The star is the moving half of an orbital motor's gear set: oil pushes it round inside a fixed ring, and it turns the shaft.

**Ring:** five round lobes of radius 7 mm, centred on a circle of radius 22.5 mm. The star's centre runs round the ring's centre on a radius of 2.3 mm, four orbits backwards for each turn forwards. The ring is 15 mm wide (±0.005) between two ground plates.

**Drive:** a crowned cardan shaft leans 2.7° in the middle. It has eight teeth, module 1.75, profile shift 0.35, 25° pressure angle, 15.4 mm over the tips. At mid-crown each tooth is 3.14 mm thick on the 14 mm pitch circle. Torque is 57 N m.

**Sealing:** chambers at up to 225 bar are sealed only by close gaps. Allow 0.02 to 0.04 mm of side play.

**Production:** 5,000 a year, any star with any ring, and no form grinder.

Four orbits a turn inside five lobes means four tips. The outline is the path that the lobes trace on the moving star, set back by 0.02 mm so that it can roll without jamming. Tips reach 17.8 mm from the centre and valleys 13.2.

The star is 14.97 mm wide, held to ±0.005, so side play stays between 0.02 and 0.04 mm.

The spline goes right through, so a broach can cut it in one pass while the steel is soft. It is straight, because the cardan's crowned teeth take up the lean, with 0.1 mm of play on each flank. Its 16 mm outside diameter leaves 5.2 mm of wall at the valleys.

Case-hardening steel 20MnCr5 gives hard flanks and profile over a tough core. The profile is roughed out while soft, with 0.2 mm left on all round, and carburised 0.8 mm deep, so the finishing cut leaves about 0.6 mm of case. After carburising, the faces are ground and the profile is wire-cut. That corrects the distortion without a form grinder, and no star has to be paired with its ring.

CAD program (CadQuery, mm):

```python
"""Star."""

import cadquery as cq
from math import acos, cos, degrees, hypot, pi, radians, sin, tan

RING_H = 15
PLAY = 0.03  # star between its plates
LOBES, LOBE_R, ECCENTRIC = 5, 7, 2.3
STACK_R = 22.5  # circle of the lobes; each lobe holds a screw or an oil feed
TIP_GAP = 0.02
TEETH, MODULE, PRESSURE_ANGLE, SHIFT = 8, 1.75, 25, 0.35
CROWN_R = 45
CROWN_FACET = 2
CROWN_SLOPES = [k * CROWN_FACET / 2 / CROWN_R for k in (1, 3)]  # 1.3 and 3.8 degrees; the shaft leans 2.7
THINNING = CROWN_FACET * (CROWN_SLOPES[1] - CROWN_SLOPES[0])  # what the inner facets take off a flank
SOCKET_MINOR_D, SOCKET_MAJOR_D, FLANK_PLAY = 12.9, 16, 0.1  # the lean takes up most of this play


def polar(r, angle):
    return r * cos(radians(angle)), r * sin(radians(angle))


def star_point(angle, gap=TIP_GAP):
    """The lobes' centres trace an epitrochoid on the star."""
    (x, y), (u, v) = polar(STACK_R, angle), polar(ECCENTRIC, LOBES * angle)
    nx, ny = x + LOBES * u, y + LOBES * v
    inward = (LOBE_R + gap) / hypot(nx, ny)
    return x + u - inward * nx, y + v - inward * ny


def spline_flanks(root_d, tip_d, extra, points=3):
    """Points on each involute flank, anticlockwise; extra thickens the teeth on each side."""
    pressure, pitch_r = radians(PRESSURE_ANGLE), TEETH * MODULE / 2
    at_base = (MODULE * (pi / 4 + SHIFT * tan(pressure)) - THINNING + extra) / pitch_r + tan(pressure) - pressure
    radii = [(root_d + (tip_d - root_d) * k / (points - 1)) / 2 for k in range(points)]
    rolls = [acos(min(1, pitch_r * cos(pressure) / r)) for r in radii]
    flank = [(r, degrees(at_base - tan(roll) + roll)) for r, roll in zip(radii, rolls)]
    return [[polar(r, k * 360 / TEETH + side * a) for r, a in flank[::-side]] for k in range(TEETH) for side in (-1, 1)]


def spline_section(root_d, tip_d, extra):
    flanks = spline_flanks(root_d, tip_d, extra)
    section = cq.Workplane("XY").moveTo(*flanks[0][0])
    for flank, following in zip(flanks, flanks[1:] + flanks[:1]):
        section = section.threePointArc(flank[1], flank[2]).radiusArc(following[0], -hypot(*flank[-1]))
    return section.close()


def spline_socket(length):
    return spline_section(SOCKET_MINOR_D, SOCKET_MAJOR_D, FLANK_PLAY).extrude(length)


star = (
    cq.Workplane("XY")
    .spline([star_point(a) for a in range(0, 360, 3)], periodic=True, makeWire=True)
    .extrude(RING_H - PLAY)
    .cut(spline_socket(RING_H))
)

result = star
```
